A vacuum-formed ABS cover, 3 mm thick, has plain side walls and nothing for a screw to hold. Four M4 screws come up through a 4 mm floor sheet and reach 6 mm above it. Datum: the screw's axis, top of the floor sheet. The cover's inner face is 8 mm away there and leans towards the screw by 2° as it rises. Provide what the screw pulls on. The cover must rest on the floor through it, and comes off for every service, so the thread has to last. Someone may try to lift the whole machine by its cover: 270 N, or about 70 N a screw. The same piece should serve both sides. 800 a year, dry indoor use.

ABS cements to ABS, so this is a small ABS block stuck to the wall. It is sawn from bar, 25 mm long and 16 high, with one face cut at 2° to lie flat on the cover. That gives 400 mm² of joint; 70 N is under 0.2 MPa in shear, and the 8 mm offset adds about 0.5 MPa of peel.

Plastic threads wear with repeated use. A heat-set threaded insert 8 long goes into a hole 10 deep, which leaves room beyond it for displaced plastic. The hole is 5.6 mm wide, as common M4 inserts need: in a 5 mm hole, 0.6 mm too tight, they start crooked and squeeze plastic out at the mouth, where the block must stand flat. If the insert's maker gives another size, that one holds. The block reaches 6 mm inward from the screw's axis, so 3.2 mm of wall remains beside the hole.

Its flat bottom stands on the floor sheet and carries the cover. The hole is midway along the length, so the block fits either side when turned round.

CAD program (FreeCAD, mm):

```python
"""Shell lug."""

import math
import FreeCAD as App
import Part
from FreeCAD import Vector

LUG_L, LUG_H, LUG_IN, LUG_OUT = 25, 16, 6, 8  # the covers' screws go into blocks that are cemented inside their side walls
INSERT_D = 5.6  # hole for a common M4 heat-set insert
INSERT_DEEP = 10
HEAD_DRAFT = 2


def tan(angle):
    return math.tan(math.radians(angle))


def outline(corners):
    """The face inside those corners."""
    points = [Vector(-LUG_L / 2, y, z) for y, z in corners]
    return Part.Face(Part.makePolygon(points + points[:1]))


draft = HEAD_DRAFT
hole = INSERT_D
deep = INSERT_DEEP

block = outline([(-LUG_IN, 0), (LUG_OUT, 0), (LUG_OUT - LUG_H * tan(draft), LUG_H), (-LUG_IN, LUG_H)]).extrude(Vector(LUG_L, 0, 0))
block = block.cut(Part.makeCylinder(hole / 2, deep))

result = block
Part.show(result)
```
